Design the lid over two inspection ports of an underwater housing that goes down to 20 m, with half an atmosphere of vacuum inside. It lies on a flat land that reaches from 102.5 to 139 mm from the axis of a 203.2 mm tube, and 57 mm to either side; its corners are rounded by 10 mm next to the tube and by 3 mm at the far side. Two rubber face rings of 22 mm bore and 2 mm cord lie in that land at (119, ±22.5), 0.5 mm proud. M5 screws with 15 mm washers hold the lid at (111, 0) and (127, ±43.5). One should be able to see whether water has got under it. Yearly need: 12.

To be seen through, the lid is cast acrylic, milled from sheet and polished. Should a plug leak, sea and vacuum together press on it with 0.25 MPa. Over a port it acts as a disc of about 11 mm radius, and at 6 mm thickness that gives 1.26 × 0.25 × (11/6)² = 1.06 MPa, which acrylic carries for years.

Closing the rings matters more than strength. Each ring lies almost midway between the centre screw and an outer one, so three screws press both rings evenly and the lid needs no more. The holes are 5.5 mm, plain, with the wide washers spreading the load on the acrylic.

It has the outline of the land beneath, which keeps it clear of the tube. The underside stays flat, as the grooves are in the other part, and the upper edge is rounded by 1 mm.

The model, in build123d:

```python
"""Port cover."""

import math
from build123d import *

def both_sides(*points):
    """Each point and its mirror image across the x axis."""
    return [(x, side * y) for x, y in points for side in ((-1, 1) if y else (1,))]


CLEAR = {2: 2.4, 2.5: 2.9, 3: 3.4, 5: 5.5}  # clearance holes, ISO 273
TONGUE_END = 139
TONGUE_R = 3
COVER_T = 6
BLOCK_FRONT = 102.5
BLOCK_HALF = 57
BLOCK_R = 10
COVER_SCREWS = both_sides((111, 0), (127, 43.5))
STAND_EDGE_R = 1


def near(sketch, *points):
    return [v for v in sketch.vertices() if any(math.dist((v.X, v.Y), p) < 0.01 for p in points)]


def rim(part, end):
    """The outer edges of the bottom (0) or top (-1) face."""
    return part.faces().sort_by(Axis.Z)[end].outer_wire().edges()


def port_block_outline():
    with BuildSketch() as outline:
        with Locations((BLOCK_FRONT, 0)):
            Rectangle(TONGUE_END - BLOCK_FRONT, 2 * BLOCK_HALF, align=(Align.MIN, Align.CENTER))
        fillet(near(outline, *both_sides((BLOCK_FRONT, BLOCK_HALF))), BLOCK_R)
        fillet(near(outline, *both_sides((TONGUE_END, BLOCK_HALF))), TONGUE_R)
    return outline.sketch


with BuildPart() as cover:
    extrude(port_block_outline(), COVER_T)
    fillet(rim(cover, -1), STAND_EDGE_R)
    with Locations(*COVER_SCREWS):
        Hole(CLEAR[5] / 2)

result = cover.part
```
